An encoder on the back of a servo motor, 60 mm across and reaching 34.4 mm behind the motor's rear joint face, needs a cover that keeps out water to IP67, sheds some heat and carries the feedback connector. The joint face has a spigot 76.35 mm across and 5.5 mm long with an O-ring, and M3 threads at (-44, -27) mm from the axis (x to the right and y up, seen from the shaft end) and its three quarter turns, while round bosses of 5.5 mm radius at (-55, 30) mm and its quarter turns must stay clear. The encoder's two fixing tabs, above and below it, reach 37.2 mm from the axis at the spigot's end, and their screw heads stand 8.2 mm behind the joint. The connector looks up from a flat seat 66 mm above the axis, centred 21 mm behind the joint; its barrel is 28.6 mm across, reaches 11 mm below the seat with its solder cups and is held by M3 x 8 screws on a 29.36 mm square through its 38.1 mm square flange and a 1 mm gasket, with its wires running down to the encoder. There are 60 mm of room behind the joint, and 12,000 are wanted a year.

The cover is a deep cup with a side opening, which suits die casting in A380. The main core forms the room from the front, and one slide forms the connector's well from above. The two meet inside, so the wires get their passage without drilling.

The drum is 84 mm across and the whole piece 42 mm long. Its 3 mm back wall lies 38 mm behind the joint, 3.6 mm clear of the encoder. The mouth is bored to 76.5 mm, which leaves 0.15 mm of play on the spigot. The 6.5 mm flange is shaped like a pinwheel, so it reaches its own screws and passes the bosses.

The well leaves metal at its corners for four blind M3 threads, 7.5 mm deep, so water cannot follow the screws. Eleven ribs on each side and four underneath add cooling surface. They lean 0.8° toward the rear to leave the die.

The model, in CadQuery:

```python
"""Encoder cover.

z runs along the motor's axis toward the shaft end, y up and x to the right as seen from there.
The joint face is at z = -143, and the cover reaches back from it.
"""

import math
import cadquery as cq

STOCK = 0.5  # on die-cast faces that are machined
DRAFT = 1.5
CORE_DRAFT = 3
LEAD_IN = 0.5
M3_CLEAR = 3.4
M3_BLIND = 7.5  # thread depth
SPIGOT_L = 5.5  # of the spigot on the motor's joint face
JOINT_Z = -143
COVER_SPIGOT_D = 76.5
PAD_HALF = 50
PAD_SPAN = (-33, 22)
PAD_ROUND = 46.5
COVER_FLANGE_T = 6.5
COVER_SCREW_AT = (-44, -27)
COVER_END = -185
COVER_BACK = -184
COVER_WALL = 3
DRUM_R = 42
COVER_RIB_HALF = 48.5
COVER_RIB_R = 46.3
COVER_RIB_T = 3.2
COVER_RIB_PITCH = 8.6
COVER_RIB_ANGLES = [30, 39.5, 49]
KEEL_DEPTH = 47
KEEL_AT = [-19.5, -6.5, 6.5, 19.5]
KEEL_END = -179
RIB_NOSE = 3.5
COVER_DRAFT = 0.8
SIGNAL_Z = -164
SIGNAL_SEAT = 66
SIGNAL = dict(flange=38.1, holes=29.36, thread=31.75, barrel=28.6, gasket=43, cap=37.4, rim=3, shoulder=14, crown=34)
PEDESTAL = (42, 39.5)  # the first sets the width of the block under the connector; the second is not used here
SIGNAL_WELL = 32
GIMBAL_Z = JOINT_Z - SPIGOT_L


def pinwheel(x, y):
    return [(x, y), (y, -x), (-x, -y), (-y, x)]


def square(pitch):
    return pinwheel(pitch / 2, pitch / 2)


def deck(height, z):
    """A plane that looks up, at that height over the axis and that place along it."""
    return cq.Plane(origin=(0, height, z), xDir=(1, 0, 0), normal=(0, 1, 0))


def turned(*points):
    """The solid revolved about z from its (radius, z) corners."""
    return cq.Workplane("XZ").polyline(points).close().revolve(360, (0, 0, 0), (0, 1, 0))


def lean(depth, angle=CORE_DRAFT):
    return abs(depth) * math.tan(math.radians(angle))


def drafted(outline, plane, depth, angle):
    """A prism that goes down from the plane, leaning in all round; outline gives its section at any inset."""
    far_end = outline(lean(depth, angle)).moved(cq.Location((0, 0, -depth)))
    return cq.Workplane(plane).placeSketch(outline(0), far_end).loft(ruled=True)


def rounded(sketch, outer, inner):
    """The sketch with its outermost corners and its re-entrant corners rounded."""
    rim = ">X or <X or >Y or <Y"
    sketch = sketch.reset().clean()
    sketch = sketch.vertices(f"not ({rim})").fillet(inner).reset()
    return sketch.vertices(rim).fillet(outer).reset()


CORE_HOLE = {3: 2.5, 4: 3.3, 6: 5}


def run_out(d):
    """Drilled length under a blind thread."""
    return 2 * (d - CORE_HOLE[d])


def blind_holes(plane, places, d, depth):
    """Tapped holes down from the plane, each with the drill's run-out and point."""
    core, floor = CORE_HOLE[d], depth + run_out(d)
    steps = [(0, 0), (d / 2, 0), (d / 2, depth), (core / 2, depth), (core / 2, floor), (0, floor + 0.182 * core)]
    hole = turned(*[(r, -z) for r, z in steps]).val()
    return cq.Workplane(plane).pushPoints(places).eachpoint(lambda loc: hole.moved(loc), True)


COVER_HOLES = pinwheel(*COVER_SCREW_AT)
FAR = 95  # a radius outside every casting
FLANGE_BACK = JOINT_Z - COVER_FLANGE_T


def pad_outline(inset):
    """The cover's joint face: a pinwheel that passes the round bosses."""
    width, length = PAD_HALF / 2, PAD_SPAN[1] - PAD_SPAN[0]
    pads = pinwheel(-PAD_HALF + width / 2, sum(PAD_SPAN) / 2)
    width, length = width - 2 * inset, length - 2 * inset
    outline = (
        cq.Sketch()
        .circle(PAD_ROUND - inset)
        .push(pads[::2])
        .rect(width, length)
        .reset()
        .push(pads[1::2])
        .rect(length, width)
    )
    return rounded(outline, 2 - inset, 2 + inset)


def well_outline(inset):
    """The outline of the connector's well, which leaves a boss at each screw."""
    boss = 3.2
    size = SIGNAL_WELL - 2 * inset
    waist = SIGNAL["holes"] - 2 * boss - 2 * inset
    outline = cq.Sketch().rect(size, waist).rect(waist, size)
    return rounded(outline, 1.7 - inset, 2.5 + inset)


def drum_outline(inset):
    """The round body with the block under the connector."""
    top, height = SIGNAL_SEAT + STOCK + 0.5, SIGNAL_SEAT / 2 + 5
    return (
        cq.Sketch()
        .circle(DRUM_R - inset)
        .push([(0, top - height / 2)])
        .rect(PEDESTAL[0] + 0.6 - 2 * inset, height - 2 * inset)
        .reset()
        .clean()
        .vertices(cq.selectors.BoxSelector((-30, 30, -1), (30, DRUM_R, 1)))
        .fillet(5 + inset)
        .reset()
    )


def cover_room():
    """What the main core forms."""
    r, floor = COVER_SPIGOT_D / 2 - 0.4, COVER_BACK + COVER_WALL
    end_r = r - lean(floor - JOINT_Z, 1.6)
    return turned((0, JOINT_Z + STOCK), (r, JOINT_Z + STOCK), (end_r, floor + 1.5), (end_r - 1.5, floor), (0, floor))


def cover_well():
    """What the slide forms, down to where it meets the main core."""
    return drafted(well_outline, deck(SIGNAL_SEAT + STOCK, SIGNAL_Z), SIGNAL_SEAT - 30 + STOCK, 1.5)


def cover_dimples():
    """They core out the roots of the two front screw bosses."""
    mouths = (
        cq.Sketch()
        .push([(-SIGNAL_WELL / 2, DRUM_R + 6), (SIGNAL_WELL / 2, DRUM_R + 6)])
        .rect(5, 12)
        .reset()
        .vertices()
        .fillet(2)
        .reset()
    )
    return (
        cq.Workplane("XY", origin=(0, 0, JOINT_Z + STOCK))
        .placeSketch(mouths)
        .extrude(-COVER_FLANGE_T - STOCK, taper=CORE_DRAFT)
        .faces("<Z")
        .edges()
        .fillet(1)
    )


def cover_rib(half, end):
    """A rib right across the cover, which thins toward the rear and is rounded off there."""
    start = FLANGE_BACK
    thinning = lean(end - start, COVER_DRAFT)
    end_half = half - thinning
    plan = (
        cq.Sketch()
        .polygon([(-half, start), (-end_half, end), (end_half, end), (half, start), (-half, start)])
        .vertices("<Y")
        .fillet(RIB_NOSE)
        .reset()
    )
    t, end_t = COVER_RIB_T / 2, COVER_RIB_T / 2 - thinning
    wedge = cq.Workplane("YZ").polyline([(-t, start), (-end_t, end), (end_t, end), (t, start)]).close().extrude(FAR, both=True)
    return (
        cq.Workplane("XZ")
        .placeSketch(plan)
        .extrude(COVER_RIB_T, both=True)
        .intersect(wedge)
        .edges()
        .filter(lambda e: e.Center().z < start - 1 and abs(e.Center().y) > 0.5)
        .fillet(0.7)
    )


def cover_skin():
    joint = cq.Plane.XY(origin=(0, 0, JOINT_Z + STOCK))
    skin = drafted(drum_outline, joint, JOINT_Z + STOCK - COVER_BACK, COVER_DRAFT)
    skin = skin.faces("<Z").edges("not >Y").fillet(1.2)
    skin = skin.union(drafted(pad_outline, joint, COVER_FLANGE_T + STOCK, DRAFT))
    step = (
        cq.Workplane("XY", origin=(0, PAD_HALF, JOINT_Z + STOCK))
        .placeSketch(cq.Sketch().rect(PEDESTAL[0] + 8, 6).vertices().fillet(2).reset())
        .extrude(-COVER_FLANGE_T - STOCK - 0.5, taper=DRAFT)
    )
    skin = skin.union(step)
    # Five ribs run right round the back; three above and three below stand radially
    rib = cover_rib(COVER_RIB_HALF, COVER_END)
    for row in range(-2, 3):
        skin = skin.union(rib.translate((0, row * COVER_RIB_PITCH, 0)))
    rib = cover_rib(COVER_RIB_R, COVER_BACK + 1.5)
    for angle in [way * a for way in (1, -1) for a in COVER_RIB_ANGLES]:
        skin = skin.union(rib.rotate((0, 0, 0), (0, 0, 1), angle))
    half_space = cq.Workplane("XY", origin=(0, 0, COVER_END)).box(FAR, FAR, FAR, centered=(False, True, False))
    keel = cover_rib(KEEL_DEPTH, KEEL_END).intersect(half_space).rotate((0, 0, 0), (0, 0, 1), -90)
    for x in KEEL_AT:
        skin = skin.union(keel.translate((x, 0, 0)))
    return skin


def cover_casting():
    return cover_skin().cut(cover_room()).cut(cover_well()).cut(cover_dimples())


COVER_BORE = [(COVER_SPIGOT_D / 2 + LEAD_IN, JOINT_Z), (COVER_SPIGOT_D / 2, JOINT_Z - 1), (COVER_SPIGOT_D / 2, GIMBAL_Z - 0.5), (COVER_SPIGOT_D / 2 - 1, GIMBAL_Z - 1.5)]

seat = deck(SIGNAL_SEAT, SIGNAL_Z)
screw_holes = (
    cq.Workplane("XY", origin=(0, 0, JOINT_Z))
    .pushPoints(COVER_HOLES)
    .circle(M3_CLEAR / 2)
    .extrude(-COVER_FLANGE_T - 0.1)
)

cover = (
    cover_casting()
    .cut(turned((FAR, JOINT_Z), *COVER_BORE, (0, COVER_BORE[-1][1]), (0, -140), (FAR, -140)))
    .cut(screw_holes)
    .cut(cq.Workplane(seat).rect(60, 60).extrude(5))
    .cut(blind_holes(seat, square(SIGNAL["holes"]), 3, M3_BLIND))
)

result = cover
```
